- Joins a two-gripper tool to a collaborative robot.
- Above: flange ISO 9409-1-50-4-M6, 63 mm across, with four M6 threads at 45° on a 50 mm circle, a 31.5 mm centring recess and a 6 mm pin hole on that circle.
- Below: the tool's top, 114.6 × 70 mm. Its left and right edges are rounded to a 6 mm radius, which leaves 102.6 × 70 mm flat. From the common centre it has M6 threads at x ±45, y ±25, and 4 mm pins standing out at x ±45, y 5. The robot's pin lies at x 0, y 25.
- The customer fixes this part to the robot first, then lifts the tool onto it and drives the tool's screws from the robot's side.
- At most 20 mm between robot and tool, to keep the reach short.
- Load: 14 N m in any direction. Coolant spray.
- 400 a year; low mass.

Two screw patterns must be reached at different times, from opposite sides. The plate, 102 × 70 × 9.5 mm, is milled from 6061-T6 and carries a boss 63 mm across and 7 mm high. The tool's screws stand beside the boss. Their 6 mm heads stay 1 mm below the robot's face, and a key reaches them past the flange.

The robot's screws go in from below. A pocket 7 mm deep takes their heads and saves mass, leaving a 2.5 mm web at the boss's left and right. 14 N m puts 14,000 / 70 = 200 N on each web, about 50 mm wide. Over its 7.5 mm that gives 200 × 7.5 / (50 × 2.5² / 6) = 29 MPa, which is little.

A 31.47 mm pilot, 4 mm high, centres the part. The holes for the tool's pins are 4.02 mm and lie off the middle, so the tool goes on one way only. Total height is 16.5 mm without the pilot.

CAD program (OpenSCAD, mm):

```openscad
// Robot coupler.

$fn = 96;
eps = 0.01;

CLEAR_M6 = 6.6;
PRESS = 0.02;  // a hole that holds its dowel is reamed this much under, the mating one this much over
SLIP = 0.02;
LEAD = 0.4;
TOP_SCREWS = [for (x = [-45, 45], y = [-25, 25]) [x, y]];
TOP_DOWELS = [[-45, 5], [45, 5]];  // off the middle, so that the unit fits one way only
TOP_DOWEL_D = 4;
TOP_DOWEL_L = 12;
PLATE = [102, 70];
PLATE_T = 9.5;
PLATE_BEVEL = 2;
BOSS_D = 63;
BOSS_H = 7;
PILOT_D = 31.5;  // ISO 9409-1-50-4-M6
PILOT_H = 4;
FLANGE_PCD = 50;
FLANGE_DOWEL = 6;
PLATE_POCKET = [78, 63];
PLATE_POCKET_R = 6.5;
PLATE_POCKET_DEEP = 7;
PLATE_BORE = 26;
FLANGE_SEAT = 8.5;
FLANGE_SINK_D = 11;
FLANGE_SCREWS = [for (a = [45, 135, 225, 315]) FLANGE_PCD / 2 * [cos(a), sin(a)]];

top = PLATE_T + BOSS_H;

module bevelled(size, bevel) {
    hull() {
        square([size.x - 2 * bevel, size.y], center = true);
        square([size.x, size.y - 2 * bevel], center = true);
    }
}

module rounded(size, r) {
    offset(r = r)
        square([size.x - 2 * r, size.y - 2 * r], center = true);
}

// A hole up from the underside.
module drilled(spots, d, depth) {
    for (p = spots)
        translate([p.x, p.y, -eps])
            cylinder(d = d, h = depth + eps);
}

// A dowel hole down from z = 0, with a lead-in and the smaller end of its pilot drill.
module reamed(d, depth) {
    r = d / 2;
    rotate_extrude()
        polygon([
            [0, eps], [0, -depth - 0.5], [r - 0.1, -depth - 0.5], [r - 0.1, -depth],
            [r, -depth], [r, -0.3], [r + 0.3, 0], [r + 0.3, eps]
        ]);
}

// Boss and pilot, turned in one profile.
module spigot() {
    boss_r = BOSS_D / 2;
    pilot_r = (PILOT_D - 0.03) / 2;
    end = top + PILOT_H;
    rotate_extrude($fn = 192)
        polygon([
            [0, 0], [boss_r, 0], [boss_r, top], [pilot_r, top],
            [pilot_r, end - 2 * LEAD], [pilot_r - 2 * LEAD, end], [0, end]
        ]);
}

difference() {
    union() {
        linear_extrude(PLATE_T)
            bevelled(PLATE, PLATE_BEVEL);
        spigot();
    }

    translate([0, 0, -eps])
        linear_extrude(PLATE_POCKET_DEEP + eps)
            rounded(PLATE_POCKET, PLATE_POCKET_R);
    translate([0, 0, -eps])
        cylinder(d = PLATE_BORE, h = top + PILOT_H + 2 * eps);

    drilled(FLANGE_SCREWS, FLANGE_SINK_D, FLANGE_SEAT);
    drilled(concat(FLANGE_SCREWS, TOP_SCREWS), CLEAR_M6, top + eps);

    for (p = TOP_DOWELS)
        translate([p.x, p.y, 0])
            rotate([180, 0, 0])
                reamed(TOP_DOWEL_D + SLIP, TOP_DOWEL_L / 2 + 0.2);
    translate([0, FLANGE_PCD / 2, top])
        reamed(FLANGE_DOWEL - PRESS, 6);
}
```
